- Keeps fingers, hair and yarn out of a small fan that feeds a fog generator inside a knit hat. The knit lies right over it.
- Fan: 30 × 30 mm frame, four 2.8 mm holes on a 24 mm square, 28 mm bore, 15 mm hub. The rotor turns at 10,000 rpm, 0.6 mm below the frame's outer face.
- Datum: the fan's axis and that outer face, on which the guard lies.
- Air is drawn in through the guard; at least two thirds of the ring between hub and bore should stay open.
- Load: a fingertip's push, without touching the rotor.
- Traces of glycerin in the air.
- Needed: one a year.

With the rotor only 0.6 mm away, the guard must be stiff while staying thin. Stainless sheet of 0.8 mm does that and doesn't mind glycerin. It is cut flat by laser and tumbled, so that no edge catches the yarn.

The outline and the four holes repeat the fan's, so the fan's own screws can hold it. Three rings of slots, each 3 mm wide, are too narrow for a finger. Bars 1 mm wide separate them, and four diagonal spokes of 1.2 mm tie them to the corners, where the holes are. The middle is a closed disc, 5.8 mm across.

Over the ring between hub and bore, about 340 of 440 mm² is open, or 77 %. The outermost slot ends at 13.9 mm radius, just inside the bore.

The slots alone wouldn't keep out hair or loose yarn: both pass 3 mm, and the rotor turns only 1.4 mm below the sheet's outer face. So a round cup of stainless mesh covers them, with 0.5 mm openings and 0.16 mm wire, 29 mm across and 3 mm deep. A hair's tip that finds an opening is still 4 mm from the rotor, and a fingertip that dents the mesh meets the sheet. Because the mesh stands clear, the slots stay open, and its top alone has some 360 mm² of openings inside the cup's wall, more than the 340 mm² below.

The cup is pressed from a flat piece of mesh over a round bar. After the sheet is tumbled, the cup is glued on with epoxy by its rim, between the slots and the screw heads. The glue buries the cut ends of the wires, which would catch the yarn, and must stay out of the slots. The program draws the mesh as a plain skin.

The part in FreeCAD (millimetres):

```python
"""Fan guard."""

import FreeCAD as App
import Part
from FreeCAD import Vector

FAN_S = 30
FAN_P = 24
FAN_HOLE = 2.8
GUARD_T, GUARD_RINGS, GUARD_SLOT, GUARD_SPOKE = 0.8, (4.4, 8.4, 12.4), 3, 1.2
MESH_D, MESH_H, MESH_T = 29, 3, 0.32  # cup of woven mesh, 0.16 mm wire with 0.5 mm openings; two wires thick


def fan_outline(height):
    plate = Part.makeBox(FAN_S, FAN_S, height, Vector(-FAN_S / 2, -FAN_S / 2, 0))
    corners = [e for e in plate.Edges if abs(e.CenterOfMass.z - height / 2) < 1e-4]
    plate = plate.makeFillet(2.5, corners)
    holes = [
        Part.makeCylinder(FAN_HOLE / 2, height, Vector(x, y, 0))
        for x in (-FAN_P / 2, FAN_P / 2)
        for y in (-FAN_P / 2, FAN_P / 2)
    ]
    return plate.cut(holes)


outline = fan_outline(GUARD_T)

spokes = [
    Part.makeBox(FAN_S, GUARD_SPOKE, GUARD_T, Vector(-FAN_S / 2, -GUARD_SPOKE / 2, 0)),
    Part.makeBox(GUARD_SPOKE, FAN_S, GUARD_T, Vector(-GUARD_SPOKE / 2, -FAN_S / 2, 0)),
]
slots = []
for radius in GUARD_RINGS:
    ring = Part.makeCylinder(radius + GUARD_SLOT / 2, GUARD_T)
    ring = ring.cut(Part.makeCylinder(radius - GUARD_SLOT / 2, GUARD_T))
    ring = ring.cut(spokes)
    ring.rotate(Vector(0, 0, 0), Vector(0, 0, 1), 45)
    slots.extend(ring.Solids)
guard = outline.cut(slots)

# the mesh cup's wall and top, as a plain skin; the openings are left off
cup = Part.makeCylinder(MESH_D / 2, MESH_H, Vector(0, 0, GUARD_T))
cup = cup.cut(Part.makeCylinder(MESH_D / 2 - MESH_T, MESH_H - MESH_T, Vector(0, 0, GUARD_T)))

result = guard.fuse(cup).removeSplitter()
Part.show(result)
```
